- A side cover on a robot's head: it bridges the joint between round housing and screen frame, and fills the rear end of a groove in the housing.
- Datum: head's centre; x outward, y to the rear, z up. The screen's plane slopes 23°; u runs up that slope and w out of it. All mm.
- Housing: flat side at x 90, up to w 24; from there a 10 mm round leads to its rim at w 34.
- Groove: between radii 52 and 66 about x, floor at x 82; M3 inserts in the floor at (y 58.8, z −5.1) and (56.4, −17.2).
- Screen frame: side at x 83, with 4.6 mm holes, 3 deep, at u 28 and 48, w 44.
- Indoors; hands will brush and pull at it.
- 15 a year.

The cover must sit on two parts whose sides are 7 mm apart, so its inner face is stepped: it starts at x 83.3 beside the screen frame and at 90.3 beside the housing, 0.3 mm clear of each. Such a stepped, rounded piece is printed in PA12, outer face up.

Two pegs, tapered from 4 mm at the root to 3.4 mm at the tip, go into the screen frame and set the position. A curved tongue drops into the groove, 0.3 mm clear on both radii, and takes two screws. They lie below the ear's body, so a driver reaches them straight from the side; their heads sink into 6 mm recesses over 4 mm of material.

A third M3 screw, between the pegs at u 38, w 44, holds the ear against a pulling hand. The pegs sit only 2.7 mm deep and hold nothing outward, and the tongue's nearest screw is over 70 mm away: with those alone, 50 N outward at the pegs would bend and twist the 13.4 x 8.8 mm tongue so far that the ear lifts there by about 4 mm, and the pegs slip out. The third screw takes that pull straight into the screen frame, where an M3 insert in PA12 holds several hundred newtons. It has the same 3.4 mm hole and 6 mm recess over 4 mm of material, and a driver reaches it from the side, through the chamfer. Tightened, it draws the ear's upper end over the 0.3 mm gap and onto the frame; the tongue yields that much to about 4 N (50 x 0.3 / 4). The screen frame's designer is asked for the M3 insert there, in a 9 mm boss that reaches 10 mm in from its side.

The body is 50 wide and reaches x 106. Its edges are rounded to 4 mm and the upper outer one has a 15 mm chamfer, since hands brush past. A pocket behind the face leaves 3 mm there and saves powder and weight.

The model, in build123d:

```python
"""Left ear."""

import functools
import math
from build123d import *

WALL = 3
LAP_PLAY = 0.3
HEAD_R = 113
HEAD_FLAT = 90
RIM_H = 34
GROOVE_R = (52, 66)
GROOVE_X = 82
SCREEN_SLOPE = 23
BEZEL_W = 166
EAR_W, EAR_OFFSET, EAR_X, EAR_LOW, EAR_TOP, EAR_BLEND = 50, 41, 106, 12, 54, 4
EAR_SCREW_R, EAR_SCREW_ANGLES = 59, (-5, -17)
EAR_PEGS, EAR_PEG_H = (28, 48), 44
EAR_TOP_SCREW = 38  # between the pegs, at their height
CLEAR = {2: 2.4, 2.5: 2.9, 3: 3.4, 4: 4.5, 5: 5.5, 8: 8.5}  # clearance holes
SIDES = (-1, 1)
UNDER = (Align.CENTER, Align.CENTER, Align.MAX)
CUT = Mode.SUBTRACT
UP = (0, 0, 1)
LEFT = (1, 0, 0)
SCREEN = Plane.XY.rotated((SCREEN_SLOPE, 0, 0))  # through the head's centre, parallel to the screen


def polar(r, angle):
    return r * math.cos(math.radians(angle)), r * math.sin(math.radians(angle))


def facing(point, way=UP):
    """A place whose z axis points that way."""
    return Location(Plane(origin=point, z_dir=way))


def holes(places, d, depth):
    """Flat-bottomed holes into the part being built, each down from its place."""
    with Locations(*places):
        Cylinder(d / 2, depth, align=UNDER, mode=CUT)


def sector(radii, start, end):
    with BuildSketch() as s:
        with BuildLine():
            arcs = [CenterArc((0, 0), r, start, end - start) for r in radii]
            Line(arcs[0] @ 0, arcs[1] @ 0)
            Line(arcs[0] @ 1, arcs[1] @ 1)
        make_face()
    return s.sketch


EAR_SEATS = [facing((s * GROOVE_X, *polar(EAR_SCREW_R, a)), (s, 0, 0)) for s in SIDES for a in EAR_SCREW_ANGLES]


@functools.cache
def make_left_ear():
    side = Plane(origin=(0, 0, 0), x_dir=SCREEN.y_dir, z_dir=LEFT)  # x up the screen's slope, y out of the screen
    root, cheek = BEZEL_W / 2 + LAP_PLAY, HEAD_FLAT + LAP_PLAY
    with BuildPart() as p:
        with BuildSketch(side.offset(root)):
            with Locations((EAR_OFFSET, EAR_LOW)):
                Circle(EAR_W / 2)
                Rectangle(EAR_W, EAR_TOP - EAR_LOW, align=(Align.CENTER, Align.MIN))
        extrude(amount=EAR_X - root)
        chamfer(p.faces().sort_by(Axis.X)[-1].edges().sort_by(Axis((0, 0, 0), SCREEN.z_dir))[-1], 15)
        fillet(p.edges().filter_by(lambda e: e.center().X > root + 1 and (abs(e.tangent_at().X) < 0.99 or e.center().dot(SCREEN.z_dir) > EAR_TOP - 1)), EAR_BLEND)
        with Locations(SCREEN.location * Pos(cheek, 0, RIM_H + 1)):  # it steps round the bowl's rim
            Box(20, 2 * HEAD_R, HEAD_R, align=(Align.MAX, Align.CENTER, Align.MAX), mode=CUT)
        with BuildSketch(side.offset(cheek)):  # hollow
            with Locations((EAR_OFFSET, EAR_LOW + 12)):
                RectangleRounded(EAR_W - 2 * WALL - 2, 18, 3)
        extrude(amount=EAR_X - cheek - WALL, mode=CUT)
        with BuildSketch(Plane.YZ.offset(GROOVE_X)):  # tongue in the bowl's groove
            add(sector((GROOVE_R[0] + LAP_PLAY, GROOVE_R[1] - LAP_PLAY), -36, 30))
        extrude(amount=cheek + 0.5 - GROOVE_X)
        seats = [seat * Pos(0, 0, 10) for seat in EAR_SEATS[2:]]
        holes(seats, CLEAR[3], 10)
        holes(seats, 6, 10 - 4)
        top_seat = [SCREEN.location * facing((EAR_X, EAR_TOP_SCREW, EAR_PEG_H), LEFT)]  # this screw holds the upper end to the screen frame
        holes(top_seat, CLEAR[3], EAR_X - root)
        holes(top_seat, 6, EAR_X - root - 4)
        with Locations(*[SCREEN.location * facing((root, y, EAR_PEG_H), LEFT) for y in EAR_PEGS]):
            Cone(1.7, 2, WALL, align=UNDER)
    return p.part


result = make_left_ear()
```
